Operators join a new roll to the old film on a small table beside each winder. They hold the slack film down with two bars, cut it across between them and tape the ends.

The table hangs from the upright backplate and is open to the operator in front. Measured forward from the plate, the film's edges are at 95 and 275 mm. In running, the film's underside passes 0.8 mm above the table. The bars lie 70 mm either side of the cut. They turn on a block welded to the table 35 to 55 mm from the plate, and each has a jacking screw that lands on the table at 284 mm. The nearest rollers begin 117 mm either side of the cut.

Each bar weighs 9 N, with its centre 170 mm out. Allow 30 N from the knife at the film's front edge. Solvent is used for wiping. Build 12 a year.

One folded sheet gives the flat top, a safe front edge and the mounting leg. It is laser-cut and bent from 4 mm 304, which stands wiping with solvent and needs no paint that a knife would scratch.

- **Top:** 210 mm along the film, so it stays 12 mm clear of the nearest roller, and 300 mm deep. The front bend has an outside radius of 8 mm, which leaves the top flat to 292 mm, beyond the jacking screws.
- **Knife slot:** 4 x 192 mm, 6 mm longer than the film's width at each side, so the blade starts and ends off the film.
- **Front:** folded down 105 mm, which keeps the edge straight and turns no raw edge to the operator.
- **Rear leg:** 139 mm high with two 9 mm holes for M8. They lie 14 mm below the front fold's edge, so a key reaches them straight from the front.
- **Strength:** with the 26 N of the top and front at 187 mm, (30 x 275 + 18 x 170 + 26 x 187) / 512 mm³ = 32 N/mm² across the leg's screw holes.

The part in OpenSCAD (millimetres):

```openscad
// Splice table.
// The plate's face is at y = WALL, and y falls toward the operator: a distance forward from the plate is WALL - y.
// x is counted from the cut, and z from the table's top.

$fn = 96;

WALL = 465;
WEB_Y = 280;
FACE = 200;
FACE_0 = WEB_Y - FACE / 2;
FACE_1 = WEB_Y + FACE / 2;
SPLICE_W = 210;
SPLICE_H = 105;
SPLICE_FRONT = 165;
SPLICE_T = 4;
SPLICE_SCREWS = [[-70, -SPLICE_H - 14], [70, -SPLICE_H - 14]];

t = SPLICE_T;
rear_end = -SPLICE_H - 34;
eps = 0.01;

// The area under the table, inset from its outer skin; the bends have an inside radius of t.
module arch(inset, bottom) {
    hull() {
        for (y = [SPLICE_FRONT + 2 * t, WALL - 2 * t])
            translate([y, -2 * t])
                circle(r = 2 * t - inset);
        translate([SPLICE_FRONT + inset, bottom])
            square([WALL - SPLICE_FRONT - 2 * inset, -2 * t - bottom]);
    }
}

// The folded sheet in section, with y to the right and z up.
module section() {
    difference() {
        arch(0, rear_end);
        arch(t, rear_end - eps);
        // the front leg is shorter
        translate([SPLICE_FRONT - eps, rear_end - eps])
            square([t + 2 * eps, -SPLICE_H - rear_end + eps]);
    }
}

difference() {
    rotate([90, 0, 90])
        linear_extrude(SPLICE_W, center = true)
            section();

    // knife slot
    translate([-t / 2, FACE_0 + 4, -t - eps])
        cube([t, FACE_1 - FACE_0 - 8, t + 2 * eps]);

    // screw holes
    for (p = SPLICE_SCREWS)
        translate([p[0], WALL + eps, p[1]])
            rotate([90, 0, 0])
                cylinder(d = 9, h = t + 2 * eps);
}
```
